A robot arm stands on a steel column, and the column's top needs a cover that throws off coolant. The arm's round foot, 190 mm across, must stand directly on the steel plate below, not on the cover.

With the arm's axis and the plate's top face as datum:

- the column's posts end at x = ±125.5 and y = ±398;
- the panels around it have their outer faces at x = ±127.5 and y = ±400, and their top edges 49 mm below the datum;
- the plate has M6 threads at x = ±98.5, y = ±371.

The cover lies flat on the plate and carries no load. Sixty are needed each year.

Liquid has to leave the top and fall outside the panels. So all four edges fold down 50 mm, and the lips' outer faces, 258 x 803 mm apart, stand 1.5 mm proud of the panels. The lips end 1 mm above the panels' top edges. Inside, they clear the posts by 1.5 mm, enough for folding and welding errors.

If each lip stopped where the flat sheet does, every corner would have an open slot 2.8 mm wide, and coolant could run through it behind the panels. So below its bend each lip runs on by 2 mm at both ends, where the inner edges of neighbours meet. The corners are welded shut over their full height, bends included, and ground flush.

A 192 mm hole lets the foot through with 1 mm all round. Left open, this gap would let some coolant reach the plate, creep over its edge and drip inside the panels, where there is 230 V switchgear. So once the arm is bolted down on the steel, a bead of coolant-resistant sealant closes the gap all round, and some goes under the four screw heads. The bead has to be cut if the arm is taken off, and laid anew afterwards. The hole leaves 29 mm of flat sheet between its edge and the bend at the narrowest place.

The sheet is 2 mm steel, laser cut, folded on a 2 mm inside radius, welded and ground at the corners and powder coated. Four 8 mm holes for M6 screws give the cover room to settle. No tooling is needed for 60 a year.

The model, in FreeCAD:

```python
"""Lid."""

import FreeCAD as App
import Part
from FreeCAD import Vector

LOOSE = 8
WIDTH = 800
LIP, LIP_PLAY = 50, 1.5  # turned-down edge, and its room beside the welded frame
PEDESTAL = 255  # its depth
SHEET = 2
BEND_R = 2
SIDE = WIDTH / 2
LID_SCREW_IN = 29
FOOT_D = 190


def drill(shape, places, d, depth):
    """Cuts a set of holes, straight down from their places."""
    return shape.cut([Part.makeCylinder(d / 2, depth, place, Vector(0, 0, -1)) for place in places])


def block(x0, x1, y0, y1, z0, z1):
    return Part.makeBox(x1 - x0, y1 - y0, z1 - z0, Vector(x0, y0, z0))


def grid(xs, ys, z):
    return [Vector(x, y, z) for x in xs for y in ys]


def lid_screw_places(z):
    return grid((LID_SCREW_IN - PEDESTAL / 2, PEDESTAL / 2 - LID_SCREW_IN), (LID_SCREW_IN - SIDE, SIDE - LID_SCREW_IN), z)


FOLD = SHEET + BEND_R
LIP_Y, LID_X = SIDE + LIP_PLAY - FOLD, PEDESTAL / 2 + LIP_PLAY - FOLD  # where the lips' bends begin


def bent_block(r, top):
    """A block down to the lips' lower edge, its four top edges rounded from where the bends begin."""
    body = block(-LID_X - r, LID_X + r, -LIP_Y - r, LIP_Y + r, SHEET - LIP, top)
    return body.makeFillet(r, [e for e in body.Edges if abs(e.CenterOfMass.z - top) < 1e-3])


def make_lid():
    # the welds that close the corners are drawn as one with the lips, ground flush
    lid = bent_block(FOLD, SHEET).cut(bent_block(BEND_R, 0))
    lid = drill(lid, lid_screw_places(SHEET), LOOSE, SHEET)
    return drill(lid, [Vector(0, 0, SHEET)], FOOT_D + 2, SHEET)  # sealant closes the gap round the foot


result = make_lid()
Part.show(result)
```
